An eight-channel pipette module on a bench robot needs a front shell over its piston mechanism, which runs on its own metal frame. The shell meets a rear one, 80 mm wide, in the plane of the nozzles; that one has a 1.5 mm lip on the inner half of its 2 mm wall. From the lower end, M2.5 screws arrive from behind at 33.5 mm, 27 mm off centre, and at 104.5 mm, 29 mm off centre, and reach 8.6 mm in front of the plane. The lower two come through a metal wall whose front face is 12.5 mm in front of the plane, by 7.4 mm holes with a floor at 4.5 mm; the upper two come through posts that end at 4.5 mm. A 75 x 28 mm sleeve slides in the lower mouth. At 113 mm the shell adjoins a body 42 mm wide. It shows a 35 x 27 mm label and is wiped with ethanol.

The screws come from behind, so the front can stay unbroken. I mould the shell in PC-ABS, 16.5 mm deep with 2 mm walls and 1° of draft, and give it a rebate for the rear shell's lip.

Four posts, 7 mm across at the root and 10 mm long, end 4.5 mm in front of the joint plane. The lower two enter the metal wall's 7.4 mm holes and stand on their floors; the upper two meet the rear posts. Each holds a heat-set insert in a 3.5 mm bore. That bore runs 0.5 mm into the outer wall to reduce sinking on the visible face, and the roots are rounded.

The sleeve has 0.5 mm of room in the mouth at the joint, and about 0.3 mm at the sides near the front, where the draft narrows the shell. The upper end has an opening 38 mm wide into the body. A recess of 36 x 28 mm, 0.3 mm deep, places the label and protects its edges when the face is wiped.

The part in CadQuery (millimetres):

```python
"""Cover front.

X runs upward from the nozzle ends, 44 mm below the shell's lower end; Z runs forward from the joint plane.
"""

from math import radians, tan
import cadquery as cq

PITCH = 9  # pitch 9, for 96-well plates
THICK = 33
HALF = THICK / 2
COVER_X = 44
BODY_X = 157
COVER_W, COVER_R = 80, 6
BODY_W = 42
END_R, SEAM = 1, 0.2
LABEL_X, LABEL_L, LABEL_W, LABEL_DEEP = 98, 28, 36, 0.3
WALL, DRAFT, FINE_DRAFT = 2, 1, 0.6
ROOT_R = 0.5  # inside corners
LIP_H, LIP_PLAY, LIP_SHORT = 1.5, 0.15, 3  # the cover is two shells that meet in the plane of the nozzles
COVER = (COVER_X, BODY_X - SEAM, COVER_W, HALF, COVER_R)  # a shell: from, to, width, depth, edge radius
M25 = 2.5
INSERT_WALL = 0.5
POST_D = 7
BARREL_L = 72
SEAL_WALL_T = 11
WALL_X = BARREL_L + SEAL_WALL_T / 2
POST_Z = 4.5  # where the posts stand: on the rear shell's posts or in the metal wall
WALL_POSTS, COVER_POSTS = ([(x, s * y) for s in (1, -1)] for x, y in [(WALL_X, 3 * PITCH), (148.5, 29)])


def lean(height, angle):
    return height * tan(radians(angle))


def posts(places, d, root, end):
    """Drafted posts or cored holes, d across at the level root."""
    height = abs(end - root)
    r0, r1 = d / 2, d / 2 - lean(height, FINE_DRAFT)
    cone = cq.Solid.makeCone(*((r0, r1) if end > root else (r1, r0)), height)
    return (
        cq.Workplane("XY", origin=(0, 0, min(root, end)))
        .pushPoints(places)
        .eachpoint(lambda loc: cone.moved(loc), True)
    )


def tray(x0, x1, width, depth, radius=0, end_radius=0):
    """A drafted block that stands on the parting plane, rounded along its sides and round its upper end."""
    block = cq.Workplane("XY", origin=((x0 + x1) / 2, 0, 0)).rect(x1 - x0, width).extrude(depth, taper=DRAFT)
    if radius:
        block = block.edges("|X").edges(">Z").fillet(radius)
    if end_radius:
        block = block.faces(">X").edges("not <Z").fillet(end_radius)
    return block


def room(x0, x1, width, depth, radius):
    """The inside of a shell, which is open toward the nozzles."""
    return tray(x0 - 30, x1 - WALL, width - 2 * WALL, depth - WALL, radius - WALL, ROOT_R)


def passage():
    """The opening from the cover into the body."""
    return tray(BODY_X - 2 * WALL, BODY_X + 30, BODY_W - 2 * WALL, HALF - WALL)


def shell(x0, x1, width, depth, radius):
    """A half shell, open at the joint plane, with the rebate for a lip."""
    start, inset = x0 + LIP_SHORT - LIP_PLAY / 2, WALL / 2 - LIP_PLAY / 2
    rebate = cq.Workplane("XY", origin=(start, 0, 0)).box(
        x1 - inset - start, width - 2 * inset, LIP_H + LIP_PLAY, centered=(False, True, False)
    )
    return tray(x0, x1, width, depth, radius, END_R).cut(room(x0, x1, width, depth, radius)).cut(rebate)


ceiling = HALF - WALL
places = COVER_POSTS + WALL_POSTS

cover = shell(*COVER).cut(passage())

# Posts with a seat for a heat-set insert, cored a little into the wall so that its face doesn't sink.
cover = cover.union(posts(places, POST_D, ceiling, POST_Z))
cover = cover.cut(posts(places, M25 + 2 * INSERT_WALL, POST_Z, ceiling + WALL / 4))

# Rounds the roots of the posts.
cover = (
    cover.edges("%CIRCLE")
    .filter(lambda e: e.IsClosed() and e.Length() > 15 and abs(e.Center().z - ceiling) < 0.01)
    .fillet(ROOT_R)
)

label = (
    cq.Workplane("XY", origin=(LABEL_X, 0, HALF - LABEL_DEEP))
    .rect(LABEL_L, LABEL_W)
    .extrude(LABEL_DEEP)
    .edges("|Z")
    .fillet(1)
)

result = cover.cut(label)
```
